One of the folding arms of a toy drone, this piece carries a motor and rotor and swings open anticlockwise; 400,000 a year. From the hinge axis at motor height, x runs along the open arm and z up: it turns on a 5.0 mm post from an 8 mm pad at z -5.9 to z 7.9, over a rubber ring 5 x 1.5 to be squeezed to 1.2 mm and under the 6.5 mm flange of a screw in the post's top, and its upper end runs in an 8.0 mm bore above z 6.1. An 8.5 x 20 mm motor shedding 1.1 W ends at x 54.7, and a rotor bush 4.6 x 1.5 mm sits at x 62.5, z 4.5. Under the bush turns a 12.3 mm crown gear, its rim at z 1.2 to 3.1, driven by a 3.3 mm pinion on the motor's shaft. The hull's stop faces 95 degrees clockwise from the arm, up to z -5.7 and 8.5 mm out; a sprung ridge, crest z -6.8, waits at 124 degrees, over a floor at z -7.6. The arm folds by up to 130 degrees, takes 10 N sideways at the rotor, passes two 0.8 mm leads out at its root, and is closed from below by a separate cover.

The arm is an ABS moulding, open underneath: a channel about 11 mm wide with 1.1 mm walls, 10.8 mm high up to x 32 and half that over the motor.

- **Hinge:** a 5.24 mm bore runs on the post, and a 7.6 mm spigot runs in the upper bore, so the arm is guided at both ends. The ring's seat at z -4.7 squeezes the ring by 0.3 mm, to 1.2 mm.
- **Stop:** a dog hangs under the root to z -7.4. The 10 N knock puts 10 x 62.5 / 6.4 = 98 N on it, about 15 MPa over 3.9 x 1.7 mm, and a gusset ties it to the root's wall. Its bevelled heel at 124 degrees lets the ridge click in behind.
- **Motor:** two ribs bored 8.42 mm grip the can when the cover is drawn up. Twelve roof vents let its heat out.
- **Rotor end:** a 15 mm pod holds the bush in a 4.51 mm press seat. Two lugs and three screw bosses take the cover.
- **Leads:** they leave by a slot in the root's side, beside the dog.

The model, in CadQuery:

```python
"""Arm CCW."""

import math
import cadquery as cq

DRAFT = 1.0
RIB_DRAFT = 0.6
SHUT_OFF = 4  # where the halves of a tool meet along the pull
SIDES = (1, -1)
SMALL_PILOT = 1.1
SMALL_BOSS = 3.4
RING_GAP = 1.2
POST_D = 5.0
POST_PLAY = 0.12
PAD_D = 8.0
PAD_Z = 10.5
SPIGOT_D, SPIGOT_TOP = 7.6, 7.9  # the arm's upper journal, in the shell's barrel
ARM_Z, ARM_LENGTH = 16.4, 62.5  # ARM_Z and PAD_Z are heights above the drone's feet; the arm's own origin lies on its hinge, at the height of the motor
ARM_HALF, ARM_TOP, ARM_WALL, ARM_RIB = 5.5, 5.4, 1.1, 1.2
ARM_BEVEL, ARM_LOW_BEVEL = (1.2, 1.5), 0.6
ROOT_R = 5.6
ROOT_LENGTH = 11
ROOT_TUBE = 8.2
CHANNEL_X, LEAD_SLOT = 3.0, (3.6, 6.0, -2.8)  # where the wire channel begins; the slot's two ends and top
LINTEL = (1.0, 14)  # the wall over the slot is thicker by this, and runs out here
DOG_RADII, DOG_ANGLES, DOG_Z, DOG_LAND = (4.4, 8.5), (95, 124, 146), -7.4, 8.3  # the arm's stop dog: its face, heel and wing, from the arm's own line
WING_Z = -6.3  # the dog's wing passes over the detent
RIDGE_GRIP = 0.6
RIDGE_RAMPS = (40, 30)
COVER_X, COVER_SLANT, COVER_SCREW_X, COVER_SCREW_Z, COVER_TAIL_X = 32.5, 0.15, 29.5, -2.6, 7.5
COVER_FLOOR = ARM_RIB - ARM_TOP
NOTCH_D, NOTCH_DEPTH = 4, 0.9  # across the arm's underside, at the cover's screw
VENT_XS, VENT_Y, VENT = (35.6, 40, 42.6, 45.2, 47.8, 52.3), 2.3, (1.6, 2.4)
POD_D = 15
POD_WALL = 1.0
POD_TOP = 7.1
POD_BEVEL = 1.0
POD_COLLAR = (5.6, 0.8)
EAR_X = 56.5
EAR_Y = 6.0
EAR_D = 3.8
EAR_TOP = 4.6
LOOP_ANGLE = 48
LOOP_W = 4.8
LOOP_ROOT = -2.2
LUG_W, LUG_H, LUG_PROUD = 2.4, 2.6, 0.55
MOTOR_D = 8.5
MOTOR_LENGTH = 20
MOTOR_X = 54.7
CRADLE_XS, CRADLE_GRIP, MOTOR_ROOM, MOTOR_RELIEF = (37.8, 50), 0.08, 0.3, 0.13  # the cover's screws draw the ribs tight on the can
MOTOR_BACK, LEAD_HOLE = MOTOR_X - MOTOR_LENGTH - MOTOR_ROOM, 5
PINION_TIP = 1.65
SHAFT_D = 1.5
BUSH_D = 4.6
BUSH_LENGTH = 1.5
BUSH_GRIP = 0.09
UPPER_BUSH_Z = POD_TOP - ARM_WALL - BUSH_LENGTH


def lean(height, angle):
    return height * math.tan(math.radians(angle))


def oblong(x0, x1, y0, y1):
    return [(x0, y0), (x1, y0), (x1, y1), (x0, y1)]


def inset(corners, distance):
    """The corners of a polygon whose sides have all moved inward by distance."""
    following = corners[1:] + corners[:1]
    area = sum(x0 * y1 - x1 * y0 for (x0, y0), (x1, y1) in zip(corners, following))
    turn = math.copysign(1, area)
    normals = []
    for (x0, y0), (x1, y1) in zip(corners, following):
        length = math.hypot(x1 - x0, y1 - y0)
        normals.append((turn * (y0 - y1) / length, turn * (x1 - x0) / length))
    moved = []
    for i, (x, y) in enumerate(corners):
        (ax, ay), (bx, by) = normals[i - 1], normals[i]
        step = distance / (1 + ax * bx + ay * by)
        moved.append((x + step * (ax + bx), y + step * (ay + by)))
    return moved


def prism(corners, z0, z1, angle=0, level=None):
    """The outline drawn out from z0 to z1. It has its own size at level, and its walls lean in by angle as they rise."""
    if not angle:
        return cq.Workplane("XY", origin=(0, 0, z0)).polyline(corners).close().extrude(z1 - z0)
    level = z0 if level is None else level
    low, high = [[cq.Vector(x, y, z) for x, y in inset(corners, lean(z - level, angle))] for z in (z0, z1)]
    count = len(corners)
    walls = [[low[i - 1], low[i], high[i], high[i - 1]] for i in range(count)]
    faces = [cq.Face.makeFromWires(cq.Wire.makePolygon(points, close=True)) for points in (low, high, *walls)]
    return cq.Workplane(obj=cq.Solid.makeSolid(cq.Shell.makeShell(faces)))


def pillar(x, y, z0, z1, d, angle=0):
    """A round boss or hole of diameter d at z0 that narrows by angle toward z1."""
    start, way = cq.Vector(x, y, z0), cq.Vector(0, 0, z1 - z0)
    height = abs(z1 - z0)
    if angle:
        return cq.Solid.makeCone(d / 2, d / 2 - lean(height, angle), height, start, way)
    return cq.Solid.makeCylinder(d / 2, height, start, way)


def rod(start, way, length, d):
    return cq.Solid.makeCylinder(d / 2, length, cq.Vector(*start), cq.Vector(*way))


def across(corners, half):
    """A side view (x, z) drawn out to y = +-half."""
    return cq.Workplane("XZ").polyline(corners).close().extrude(half, both=True)


def along(corners, x0, x1):
    """An end view (y, z) drawn out from x0 to x1."""
    return cq.Workplane("YZ", origin=(x0, 0, 0)).polyline(corners).close().extrude(x1 - x0)


def polar(radius, angle):
    return radius * math.cos(math.radians(angle)), radius * math.sin(math.radians(angle))


def beam_section(half, top, bevel, bottom):
    """End view of the arm's upper part, with its draft and bevels."""
    shoulder = half - lean(top - bevel[1], DRAFT)
    right = [(half + lean(-bottom, DRAFT), bottom), (shoulder, top - bevel[1]), (shoulder - bevel[0], top)]
    return [*right, *[(-y, z) for y, z in reversed(right)]]


def vents(z0, z1):
    places = [(x, side * VENT_Y) for x in VENT_XS for side in SIDES]
    return cq.Workplane("XY", origin=(0, 0, z0)).pushPoints(places).rect(*VENT).extrude(z1 - z0)


def motor_room():
    """Between its ribs the can touches neither roof nor floor; the motor's shaft passes through the front rib."""
    return [
        rod((MOTOR_BACK, 0, 0), (1, 0, 0), MOTOR_X + 0.5 - MOTOR_BACK, MOTOR_D + 2 * MOTOR_RELIEF),
        rod((MOTOR_X, 0, 0), (1, 0, 0), 3, 2 * PINION_TIP + 1),
    ]


def cradle():
    """Ribs that grip the motor and stop it at both ends."""
    walls = [
        (MOTOR_BACK - ARM_RIB, MOTOR_BACK, LEAD_HOLE),
        *((x - ARM_RIB / 2, x + ARM_RIB / 2, MOTOR_D - CRADLE_GRIP) for x in CRADLE_XS),
        (MOTOR_X + 0.05, MOTOR_X + 1.2, 2 * PINION_TIP + 1),
    ]
    return [
        prism(oblong(x0, x1, -ARM_HALF + 0.5, ARM_HALF - 0.5), 0, ARM_TOP, -RIB_DRAFT).cut(rod((x0 - 1, 0, 0), (1, 0, 0), 4, d))
        for x0, x1, d in walls
    ]


def arm_notch():
    return rod((COVER_SCREW_X, -ARM_HALF - 1, NOTCH_DEPTH - ARM_TOP - NOTCH_D / 2), (0, 1, 0), 2 * ARM_HALF + 2, NOTCH_D)


def at_pod_places(body):
    return [body.rotate((0, 0, 0), (0, 0, 1), side * LOOP_ANGLE).translate((ARM_LENGTH, 0, 0)) for side in SIDES]


def cover_joint():
    """All that lies beyond the slanted joint between the arm's deep part and its cover."""
    return across([(COVER_X - COVER_SLANT * (ARM_TOP + 2), -ARM_TOP - 2), (COVER_X, 0), (80, 0), (80, -ARM_TOP - 2)], 10)


def dog_land():
    """The two ends of the flat on the dog's tip, which takes the gate."""
    return DOG_LAND / math.tan(math.radians(DOG_ANGLES[0])), -math.sqrt(DOG_RADII[1] ** 2 - DOG_LAND ** 2)


def stop_dog():
    """It hangs under the root on the arm's -y side, and a gusset ties it to the root's wall. Its heel is bevelled for the detent."""
    (inner, outer), (face, heel, wing), shoulder = DOG_RADII, DOG_ANGLES, ARM_LOW_BEVEL - ARM_TOP
    rim = [polar(inner, -face), *[(x, -DOG_LAND) for x in dog_land()], polar(outer, -heel)]
    foot = [*rim, polar(inner, -heel), polar(inner, -(face + heel) / 2)]
    back = [polar(ROOT_R - 0.1, -wing), polar(inner + 0.2, -wing), polar(inner, -heel), polar(inner, -(face + heel) / 2)]
    winged = [*rim, *back]
    gusset = [(LEAD_SLOT[0] - 0.3, 0.5 - ROOT_R), (LEAD_SLOT[0] - 0.3, -ROOT_R - 0.4), (1, -DOG_LAND), *rim[2:], *back]
    run = 2 * RIDGE_GRIP / math.tan(math.radians(RIDGE_RAMPS[0]))
    bevel = along([(0, DOG_Z + RIDGE_GRIP), (run, DOG_Z - RIDGE_GRIP), (0, DOG_Z - RIDGE_GRIP)], 0, outer + 1)
    return (
        prism(foot, DOG_Z, WING_Z)
        .cut(bevel.rotate((0, 0, 0), (0, 0, 1), -heel))
        .union(prism(winged, WING_Z, -ARM_TOP))
        .union(prism(gusset, -ARM_TOP, shoulder))
        .union(prism(gusset, shoulder, 2, DRAFT).intersect(pillar(0, 0, shoulder, 2, 2 * outer + 0.4, 31)))
    )


def pod_tongues(play=0):
    """The pod's wall reaches down behind each snap loop, into a notch that frees the loop's legs, and so locates the cover."""
    half = LOOP_W / 2 + 0.3 - play
    return at_pod_places(prism(oblong(POD_D / 2 - 2, POD_D, -half, half), LOOP_ROOT + play, 0))


def arm_root():
    """The arm's drafted root, half round about the hinge."""
    spread = lean(ARM_TOP, DRAFT)
    bow = (
        cq.Workplane("YZ")
        .polyline([(0, -ARM_TOP), (ROOT_R + spread, -ARM_TOP), (ROOT_R - spread, ARM_TOP), (0, ARM_TOP)])
        .close()
        .revolve(180, (0, 0, 0), (0, 1, 0))
    )
    sides = [
        (-1, -ROOT_R), (ROOT_LENGTH, -ROOT_R), (ROOT_LENGTH + 4, 1.6 - ROOT_R),
        (ROOT_LENGTH + 4, ROOT_R - 1.6), (ROOT_LENGTH, ROOT_R), (-1, ROOT_R),
    ]
    ahead = cq.Workplane("XY").box(ROOT_LENGTH + 9, 20, 20, centered=(False, True, True))
    return prism(sides, -ARM_TOP, ARM_TOP, DRAFT, 0).intersect(ahead).union(bow)


def arm_skin():
    skin = (
        along(beam_section(ARM_HALF, ARM_TOP, ARM_BEVEL, -ARM_TOP), ROOT_LENGTH - 2, EAR_X + 1)
        .faces("<Z").edges("|X").chamfer(ARM_LOW_BEVEL)
        .cut(cover_joint())
        .union(arm_root())
        .union(pillar(0, 0, ARM_TOP, SPIGOT_TOP - 0.4, SPIGOT_D))
        .union(pillar(0, 0, SPIGOT_TOP - 0.4, SPIGOT_TOP, SPIGOT_D, 45))
        .union(stop_dog())
    )
    rim = POD_D / 2 - lean(POD_TOP - POD_BEVEL, DRAFT)
    collar, rise = POD_COLLAR[0] / 2, POD_COLLAR[1]
    pod = (
        cq.Workplane("XZ", origin=(ARM_LENGTH, 0, 0))
        .polyline([
            (0, 0), (POD_D / 2, 0), (rim, POD_TOP - POD_BEVEL), (rim - POD_BEVEL, POD_TOP),
            (collar, POD_TOP), (collar, POD_TOP + rise), (0, POD_TOP + rise),
        ])
        .close()
        .revolve(360, (0, 0, 0), (0, 1, 0))
    )
    skin = skin.union(pod)
    for side in SIDES:
        skin = skin.union(pillar(EAR_X, side * EAR_Y, 0, EAR_TOP, EAR_D, DRAFT))
    for lug in at_pod_places(prism(oblong(POD_D / 2 - 0.6, POD_D, -LUG_W / 2, LUG_W / 2), 0, LUG_H)):
        skin = skin.union(lug.intersect(pillar(ARM_LENGTH, 0, 0, LUG_H, POD_D + 2 * LUG_PROUD)))
    for tongue in pod_tongues(0.05):
        skin = skin.union(tongue.intersect(pillar(ARM_LENGTH, 0, 0, LOOP_ROOT, POD_D - 0.04, RIB_DRAFT)))
    return skin


def arm_room():
    """All that is taken out from under the arm's skin."""
    roof, inner = ARM_TOP - ARM_WALL, ARM_HALF - ARM_WALL
    channel_end = across([
        (CHANNEL_X - 1, -ARM_TOP - 1), (CHANNEL_X, -ARM_TOP - 1),
        (CHANNEL_X + lean(2 * ARM_TOP + 1, DRAFT), ARM_TOP), (CHANNEL_X - 1, ARM_TOP),
    ], ARM_HALF)
    room = (
        along(beam_section(inner, roof, (0.6, 0.8), -ARM_TOP - 1), CHANNEL_X, MOTOR_X + 0.5)
        .cut(channel_end)
        .union(pillar(ARM_LENGTH, 0, LOOP_ROOT, POD_TOP - ARM_WALL, POD_D - 2 * POD_WALL + 0.04, RIB_DRAFT))
    )
    for space in [*motor_room(), arm_notch()]:
        room = room.union(space)
    for rib in cradle():
        room = room.cut(rib)

    # the root is solid round its bore; seat of the friction ring; slot for the leads
    x0, x1, top = LEAD_SLOT
    slot = prism(oblong(x0, x1, -ROOT_R - 1, 0.6 - inner), -ARM_TOP - 1, top, SHUT_OFF, top)
    thick, end = LINTEL
    lintel = [(0, -inner - 0.5), (0, thick - inner), (x1 + 1, thick - inner), (end, -inner - 0.5)]
    room = (
        room.cut(pillar(0, 0, -ARM_TOP - 1, ARM_TOP, ROOT_TUBE, -RIB_DRAFT))
        .union(pillar(0, 0, -ARM_TOP - 1, PAD_Z + RING_GAP - ARM_Z, PAD_D + 0.8))
        .union(pillar(0, 0, PAD_Z - ARM_Z, SPIGOT_TOP + 1, POST_D + 2 * POST_PLAY, RIB_DRAFT))
        .union(slot.faces(">Z").edges("|Y").fillet(0.8))
        .cut(prism(lintel, top, ARM_TOP, -RIB_DRAFT))
    )

    # bosses for the cover's screws, rib that the cover's tail rests on, seat of the upper bush
    tail_rib = oblong(COVER_TAIL_X + 1, COVER_TAIL_X + 6, -ARM_RIB / 2, ARM_RIB / 2)
    room = (
        room.cut(pillar(COVER_SCREW_X, 0, COVER_SCREW_Z, ARM_TOP, SMALL_BOSS, -RIB_DRAFT))
        .cut(prism(tail_rib, COVER_FLOOR, ARM_TOP, -RIB_DRAFT))
        .cut(pillar(ARM_LENGTH, 0, UPPER_BUSH_Z, POD_TOP, BUSH_D + 2.2))
    )
    for seat in bush_seat(UPPER_BUSH_Z):
        room = room.union(seat)
    room = (
        room.union(pillar(ARM_LENGTH, 0, UPPER_BUSH_Z, POD_TOP + 2, SHAFT_D + 0.5))
        .union(pillar(COVER_SCREW_X, 0, COVER_SCREW_Z, roof, SMALL_PILOT, RIB_DRAFT))
    )
    for side in SIDES:
        room = room.union(pillar(EAR_X, side * EAR_Y, -1, EAR_TOP - 0.9, SMALL_PILOT))
    return room.union(vents(roof - 1, ARM_TOP + 1))


def bush_seat(mouth):
    """A press seat with a lead-in at its mouth."""
    d = BUSH_D - BUSH_GRIP
    return [
        pillar(ARM_LENGTH, 0, mouth - 0.1, mouth + BUSH_LENGTH, d),
        pillar(ARM_LENGTH, 0, mouth - 0.1, mouth + 0.4, d + 0.58, 30.5),
    ]


def make_arm_ccw():
    """Front right and rear left: it opens anticlockwise, and carries a rotor of that sense."""
    return arm_skin().cut(arm_room())


result = make_arm_ccw()
```
